This body carries gas up from one base port, past a diaphragm valve and down to another, between vacuum and 10 bar, in a gas stick; 2,000 are needed a year. From the middle of its underside the ports lie 10 either way along the flow, each with a 7.8 counterbore 1 deep and a 0.2 high bead 5.8 across, and two M4 x 12 bolts 10.9 to either side, 16 long with their 7 mm heads, which must go in sideways under a 28.5 wide actuator. On top it takes a plastic seat (foot 7.06 across and 1.3 high, 3.2 high in all, 4 bore), two 0.1 foils 18.8 across that are free inside 17.2, where they dome 0.5 upward, and whose rims lie 0.2 below the seat's top, a 2.6 high clamp ring, and an M20 x 1 foot 5.9 long that presses on the ring before its hexagon lands; stations are 30 apart, and wetted metal is Ra 0.25 µm.

The actuator hides the bolts, so the body gets a waist. Between 6.5 and 23 high it is only 14.4 across the flow. That clears the bolt heads by 0.2, and its 16.5 of height lets a 16 long bolt in from the side.

Most of the valve's bowl sits above the waist, which makes the body 33.5 high. The foils' ledge is 8 below the top. Foils, ring and foot add up to 0.2 + 2.6 + 5.9 = 8.7, so the hexagon stays 0.7 clear and all its force goes into the ring.

Gas rises through a slanted 3.5 hole and a 4 mm hole under the seat. It leaves by a 3 mm hole, 5.8 off the axis, which keeps about 0.8 of wall beside the seat. All are straight drillings from open faces, so nothing needs a plug.

The seat's recess is 1.5 deep for a 1.3 foot; its edge is staked over the foot. Neck and bowl are turned on square 316L bar, then electropolished.

The part in CadQuery (millimetres):

```python
"""Valve body."""

from math import radians, tan
import cadquery as cq

UP = (0, 0, 1)
DOWN = (0, 0, -1)
FINE = 1
EDGE = 0.3
DRILL_ANGLE = 140
WIDTH = 28.6
FLANGE_T = 6.5
PORT_X = 10
BOLT_Y = 10.9
BOLT_HOLE = 4.5
SEAL_D, SEAL_DEPTH, PORT_D, PORT_DEPTH = 7.8, 1, 4.6, 2
BEAD_D, BEAD_W, BEAD_H, BEAD_FLANK = 5.8, 0.2, 0.2, 0.6  # the W-seal bead on each port's floor; its burnishing to 300 HV is left out
PASSAGE = 4
SLANT_D = 3.5
SIDE_PASSAGE = 3
SLANT_Z = 1.3
BODY_D, BODY_H, WAIST, WAIST_TOP = 26, 33.5, 14.4, 23
MEET_Z = 16
BOWL, BOWL_THREAD, LEDGE, CHAMBER_D, FLOOR, SIDE_X = 20, -6.3, -8, 17.2, -9.5, 5.8
SEAT_D = 7
SEAT_Z = -11
STAKE = 0.2


def point(d):
    """Height of a drill's point."""
    return d / 2 / tan(radians(DRILL_ANGLE / 2))


def ring(points):
    """Revolves a section of (radius, height) about the z axis."""
    return cq.Workplane("XZ").polyline(points).close().revolve(360, (0, 0), (0, 1))


def drill(at, way, d, depth, back=0):
    tool = ring([(0, -back), (d / 2, -back), (d / 2, depth), (0, depth + point(d))])
    plane = cq.Plane(origin=at, xDir=(0, 1, 0), normal=way)
    return cq.Workplane(obj=tool.val().moved(plane.location))


def seal():
    """A W-seal port's counterbore with its bead."""
    r = BEAD_D / 2
    top = SEAL_DEPTH - BEAD_H
    return ring([
        (0, 0),
        (SEAL_D / 2, 0),
        (SEAL_D / 2, SEAL_DEPTH),
        (r, SEAL_DEPTH),
        (r, top),
        (r - BEAD_W, top),
        (r - BEAD_W - BEAD_FLANK, top + BEAD_FLANK),
        (0, top + BEAD_FLANK),
    ])


def slant(x, to_x, to_z, d=SLANT_D, z=SLANT_Z):
    """A passage drilled aslant from the floor of a port to a little past where it meets the next."""
    run = cq.Vector(to_x - x, 0, to_z - z)
    # a slanted drill enters through the counterbore
    return drill((x, 0, z), run.normalized(), d, run.Length + d / 4, back=d / 2)


# flange and round body, with flats at the waist
flange = cq.Workplane("XY").box(WIDTH, WIDTH, FLANGE_T, centered=(True, True, False))
body = cq.Workplane("XY").circle(BODY_D / 2).extrude(BODY_H).faces(">Z").edges().chamfer(EDGE)
waste = (
    cq.Workplane("XY", origin=(0, 0, FLANGE_T))
    .pushPoints([(0, -WAIST), (0, WAIST)])
    .rect(3 * WAIST, WAIST)
    .extrude(WAIST_TOP - FLANGE_T)
)
result = flange.union(body).cut(waste)

# ports and bolt holes
for x in (-PORT_X, PORT_X):
    result = result.cut(seal().translate((x, 0, 0)))
    result = result.cut(drill((x, 0, 0), UP, PORT_D, PORT_DEPTH))
    for y in (-BOLT_Y, BOLT_Y):
        result = result.cut(drill((x, y, 0), UP, BOLT_HOLE, FLANGE_T + 0.3))

# the threaded bowl of the valve, with the ledge for the diaphragm and the recess for the seat
for d, to in (BOWL - FINE, LEDGE), (CHAMBER_D, FLOOR), (SEAT_D, SEAT_Z), (BOWL, BOWL_THREAD):
    result = result.cut(cq.Workplane("XY", origin=(0, 0, BODY_H)).circle(d / 2).extrude(to))

# passages
result = result.cut(drill((0, 0, BODY_H), DOWN, PASSAGE, BODY_H - MEET_Z + 1))
result = result.cut(slant(-PORT_X, 0, MEET_Z))
result = result.cut(slant(PORT_X, SIDE_X, BODY_H + FLOOR, SIDE_PASSAGE))

# a ring punch has driven the edge of the seat's recess in over the seat's foot
r = SEAT_D / 2
floor = BODY_H + FLOOR
lip = ring([(r - STAKE, floor - STAKE), (r + STAKE, floor - STAKE), (r + STAKE, floor), (r - STAKE, floor)])
dent = ring([(r + STAKE / 2, floor), (r + 1.5 * STAKE, floor - STAKE), (r + 2.5 * STAKE, floor)])
result = result.union(lip).cut(dent)
```
